Design the lower cover of a micro servo. It closes the case, holds the lead and takes the screw heads. In mm; datum under the case's middle, y lengthwise, z up.

- Chassis above: outline 10.8 by 22.0, seam z 6.4 from the −y end, stepping to 8.4 at y −2.1. Its locating posts and tongues have outer faces at x ±4.35 and y −9.95.
- Motor at y −6.12: 8 across, 6 over flats, end face z 2.1, with a 2.4 bearing boss 0.3 long. Beside the boss two solder tags, 0.8 wide at x ±3.0, and their 0.5 wires reach down to z 1.25.
- Board: 8.3 wide, y −2.95 to 7.85, underside z 3.4; pegs and solder pins stand out below it to z 2.4.
- Lead: three 0.9 cores side by side, leaving at the +y end; a tug must not reach their solder.
- Screws 1.0, heads 1.6 by 0.5: 16 long at (±3.8, −9.4), tips z 16.7; 11 long at (±4.1, 9.95), tips z 16.5.

Stay above z −2. It must open for repair. 200,000 a year, used dry.

A shell with 1.0 mm walls and floor is enough, since the cover carries little but clamping force. I mould it in PA6.

The screw lengths put the heads at z 0.7 and 5.5. The long screws get counterbores in full columns, hollowed to clear the motor. For the short ones the two output-end corners are cut back, so the heads sit outside under short columns.

A ring stands 0.25 mm behind the motor's end face. It stops the motor backing out, yet a slightly long motor cannot hold the seam open. Its 3.0 mm bore clears the bearing boss.

The lead leaves through a notch in the rim, 0.94 mm deep. A 0.25 mm rib leaves 0.69 mm for the 0.9 mm cores, so the insulation is pinched. The rim is bevelled inside along its sides to guide the posts and tongues there, and two slots 2.2 mm wide at the other end take a blade to pry the cover off.

The part in FreeCAD (millimetres):

```python
"""Bottom cover."""

import FreeCAD as App
import Part
from FreeCAD import Vector
from math import radians, sin, tan

WIDTH, LENGTH, DECK_Z = 10.9, 22.1, 20.1
CORNER_R = 0.9
SEAM_Z = 14.0  # upper seam and lug underside: the case is widest here
DRAFT = 0.5
OUTPUT_Y = 5.2
LOW_SEAM_Z, HIGH_SEAM_Z, STEP_Y, STEP_RUN = 6.4, 8.4, -2.1, 0.2
PRY_X, PRY_W, PRY_H, PRY_DEPTH = 3.1, 2.2, 0.35, 0.5
NOSE_Z, NOSE_R = 4.4, 2.0
NOTCH_X, NOTCH_Y, NOTCH_Z, NOTCH_R = 3.2, 9.1, 5.5, 0.9
BEVEL_Y, BEVEL_ANGLE = 6.6, 35
FOOT_R = 0.4
CENTRES, MOTOR_CENTRES = 5.8, 5.52
PIN_Y = OUTPUT_Y - CENTRES  # the gear pin, from which the motor's place follows
MOTOR_Y = PIN_Y - MOTOR_CENTRES
WALL = 1.0
ROOM_R = 0.5
RIM_LEAD_IN = 0.3
BED_UNDER_Z = 13.1
POCKET_SIDE_L = 1.5
BACKSTOP_D, BACKSTOP_BORE, BACKSTOP_GAP, MOTOR_SIDE_GAP = 4.6, 3.0, 0.25, 0.1
COUNTERBORE_D = 1.8
COUNTERBORE_H = 0.7
SCREW_HOLE_D = 1.1
SCREW_BOSS_D = 2.2
LONG_SCREWS = [(side * 3.8, -9.4) for side in (-1, 1)]
SHORT_SCREWS = [(side * 4.1, 9.95) for side in (-1, 1)]
MOTOR_D = 8.0
MOTOR_FLATS = 6.0
MOTOR_L = 11.0
MOTOR_FOOT_Z = BED_UNDER_Z - MOTOR_L
LEAD_D = 0.9
LEAD_PLAY = 0.04
PINCH_H, PINCH_W = 0.25, 0.6  # the rib squeezes the lead's insulation by about a quarter of its diameter
LEAD_Z = HIGH_SEAM_Z - (LEAD_D + LEAD_PLAY) / 2


def lean(z):
    """What the draft takes off each side of the case at height z."""
    return abs(z - SEAM_Z) * tan(radians(DRAFT))


def outline(width, length, radii, z):
    """A rectangle centred on the z axis at height z; radii are those of its corners at -y and at +y, 0 for sharp ones."""
    x, y = width / 2, length / 2
    front_r, back_r = radii
    if not front_r and not back_r:
        return Part.makePolygon([Vector(-x, -y, z), Vector(x, -y, z), Vector(x, y, z), Vector(-x, y, z), Vector(-x, -y, z)])
    arcs = []
    for i, (sx, sy, r) in enumerate(((1, -1, front_r), (1, 1, back_r), (-1, 1, back_r), (-1, -1, front_r))):
        centre = Vector(sx * (x - r), sy * (y - r), z)
        arcs.append(Part.makeCircle(r, centre, Vector(0, 0, 1), 90 * i - 90, 90 * i))
    edges = []
    for a, b in zip(arcs, arcs[1:] + arcs[:1]):
        edges += [a, Part.makeLine(a.valueAt(a.LastParameter), b.valueAt(b.FirstParameter))]
    return Part.Wire(edges)


def drafted(width, length, radii, z0, z1, angle=DRAFT):
    """An outline, true to size at z0, run up or down to z1; it narrows on the way, or widens if the angle is negative."""
    off = abs(z1 - z0) * tan(radians(angle))
    start = outline(width, length, radii, z0)
    end = outline(width - 2 * off, length - 2 * off, [r - off if r else 0 for r in radii], z1)
    return Part.makeLoft([start, end], True, True)


def case_prism(z0, z1, length=LENGTH, inset=0.0, r=CORNER_R):
    """The drafted outline of the case from z0, the end nearer the seam, to z1."""
    off = 2 * (inset + lean(z0))
    return drafted(WIDTH - off, length - off, (r - lean(z0), r - lean(z0)), z0, z1)


def across(points, width=2 * WIDTH):
    """A side profile of (y, z) points, run across the case."""
    profile = [Vector(-width / 2, y, z) for y, z in points]
    return Part.Face(Part.makePolygon(profile + profile[:1])).extrude(Vector(width, 0, 0))


def below_seam():
    """All that lies under the stepped lower seam."""
    low, high = LOW_SEAM_Z, HIGH_SEAM_Z
    return across([(-2 * LENGTH, -DECK_Z), (2 * LENGTH, -DECK_Z), (2 * LENGTH, high), (STEP_Y + STEP_RUN, high), (STEP_Y, low), (-2 * LENGTH, low)], 6 * WIDTH)


def bevel(inset=0.0):
    """All that lies under the cover's bevel."""
    start, run = BEVEL_Y - inset / sin(radians(BEVEL_ANGLE)), LENGTH / 2
    return across([(start - run, -run * tan(radians(BEVEL_ANGLE))), (start + run, -run * tan(radians(BEVEL_ANGLE))), (start + run, run * tan(radians(BEVEL_ANGLE)))])


def corner_notches(grow=0.0):
    """Room for the screw heads under the cover's output-end corners."""
    size, r = WIDTH / 2 + 2 * grow, NOTCH_R + grow
    notch = drafted(size, size, (r, r), NOTCH_Z + grow, 0, -DRAFT)
    return Part.makeCompound([notch.translated(Vector(side * (NOTCH_X + WIDTH / 4), NOTCH_Y + WIDTH / 4, 0)) for side in (-1, 1)])


def bottom_cover_skin():
    off, back_r = 2 * lean(NOSE_Z), CORNER_R - lean(NOSE_Z)
    skin = drafted(WIDTH - off, LENGTH - off, (NOSE_R, back_r), NOSE_Z, 0)
    skin = skin.cut(bevel())
    skin = skin.makeFillet(FOOT_R, [e for e in skin.Edges if e.BoundBox.ZMax < NOSE_Z - 0.1 and e.BoundBox.XLength < WIDTH - CORNER_R])
    skin = skin.fuse(case_prism(HIGH_SEAM_Z, NOSE_Z).common(below_seam())).removeSplitter()
    skin = skin.cut(corner_notches())
    for side in (-1, 1):
        corner = Vector(side * PRY_X - PRY_W / 2, -LENGTH / 2 - PRY_DEPTH, LOW_SEAM_Z - PRY_H)
        skin = skin.cut(Part.makeBox(PRY_W, 2 * PRY_DEPTH, PRY_H, corner))
    return skin


def corner_columns(screws, z0, z1):
    """The columns round these screws, each run out into its corner of the case."""
    size, r = SCREW_BOSS_D + 2 * WALL, SCREW_BOSS_D / 2
    column = Part.Face(outline(size, size, (r, r), z0)).extrude(Vector(0, 0, z1 - z0))
    return Part.makeCompound([column.translated(Vector(x + WALL * x / abs(x), y + WALL * y / abs(y), 0)) for x, y in screws])


def front_columns():
    """The guides of the long screws: they fill both corners beside the motor."""
    x = abs(LONG_SCREWS[0][0]) - SCREW_BOSS_D / 2
    column = drafted(WIDTH / 2, LENGTH / 2, (0, 0), LOW_SEAM_Z, WALL, -DRAFT)
    return Part.makeCompound([column.translated(Vector(side * (x + WIDTH / 4), MOTOR_Y - POCKET_SIDE_L - LENGTH / 4, 0)) for side in (-1, 1)])


def motor_room():
    """Room for the motor with its flats, wider towards the seam."""
    r, flat = MOTOR_D / 2 + MOTOR_SIDE_GAP, MOTOR_FLATS / 2 + MOTOR_SIDE_GAP
    height = LOW_SEAM_Z - WALL
    off = height * tan(radians(DRAFT))
    barrel = Part.makeCone(r, r + off, height, Vector(0, MOTOR_Y, WALL))
    return barrel.common(across([(MOTOR_Y - flat, WALL), (MOTOR_Y + flat, WALL), (MOTOR_Y + flat + off, LOW_SEAM_Z), (MOTOR_Y - flat - off, LOW_SEAM_Z)]))


def cover_columns():
    return front_columns().cut(motor_room())


room = case_prism(HIGH_SEAM_Z, WALL, inset=WALL, r=ROOM_R + lean(WALL))
room = room.cut(bevel(WALL))
room = room.cut(corner_notches(WALL))
# Columns of the short screws
room = room.cut(corner_columns(SHORT_SCREWS, NOTCH_Z + WALL, HIGH_SEAM_Z))
# Columns of the long screws, hollowed for the motor
room = room.cut(cover_columns())
# Backstop: it stands clear of the motor's end cap, and round its bearing
backstop_h = MOTOR_FOOT_Z - BACKSTOP_GAP - WALL
backstop = Part.makeCylinder(BACKSTOP_D / 2, backstop_h, Vector(0, MOTOR_Y, WALL))
backstop = backstop.cut(Part.makeCylinder(BACKSTOP_BORE / 2, backstop_h, Vector(0, MOTOR_Y, WALL)))
room = room.cut(backstop).removeSplitter()

cover = bottom_cover_skin().cut(room).removeSplitter()
# Lead-in along the inside of the rim, for the board, the posts and the tongues
for z, y0, y1 in ((LOW_SEAM_Z, MOTOR_Y, STEP_Y), (HIGH_SEAM_Z, STEP_Y, NOTCH_Y - WALL)):
    inner = WIDTH / 2 - WALL - lean(z)
    top, depth = inner + RIM_LEAD_IN, 3 * RIM_LEAD_IN
    foot = top - depth / tan(radians(60))
    profile = Part.makePolygon([Vector(-top, y0, z), Vector(top, y0, z), Vector(foot, y0, z - depth), Vector(-foot, y0, z - depth), Vector(-top, y0, z)])
    cover = cover.cut(Part.Face(profile).extrude(Vector(0, y1 - y0, 0)))
# Notch for the lead, and the rib that pinches it against the middle case
notch_w, notch_h = 3 * LEAD_D + 2 * LEAD_PLAY, LEAD_D + LEAD_PLAY
notch = Part.makeBox(notch_w, 1.5 * WALL, 2 * notch_h, Vector(-notch_w / 2, LENGTH / 2 - 1.5 * WALL, HIGH_SEAM_Z - notch_h))
notch = notch.makeFillet(LEAD_D / 2 - 0.1, [e for e in notch.Edges if e.BoundBox.YLength > WALL])
cover = cover.cut(notch)
rib_y, floor = LENGTH / 2 - lean(LEAD_Z) - WALL / 2, HIGH_SEAM_Z - notch_h
rib = across([(rib_y - PINCH_W / 2, floor), (rib_y + PINCH_W / 2, floor), (rib_y + PINCH_W / 6, floor + PINCH_H), (rib_y - PINCH_W / 6, floor + PINCH_H)],
             notch_w + WALL)
cover = cover.fuse(rib).removeSplitter()
# Screw holes
for x, y in SHORT_SCREWS:
    cover = cover.cut(Part.makeCylinder(SCREW_HOLE_D / 2, HIGH_SEAM_Z - NOTCH_Z, Vector(x, y, NOTCH_Z)))
for x, y in LONG_SCREWS:
    cover = cover.cut(Part.makeCylinder(SCREW_HOLE_D / 2, LOW_SEAM_Z, Vector(x, y, 0)))
    cover = cover.cut(Part.makeCylinder(COUNTERBORE_D / 2, COUNTERBORE_H, Vector(x, y, 0)))

result = cover.removeSplitter()
Part.show(result)
```
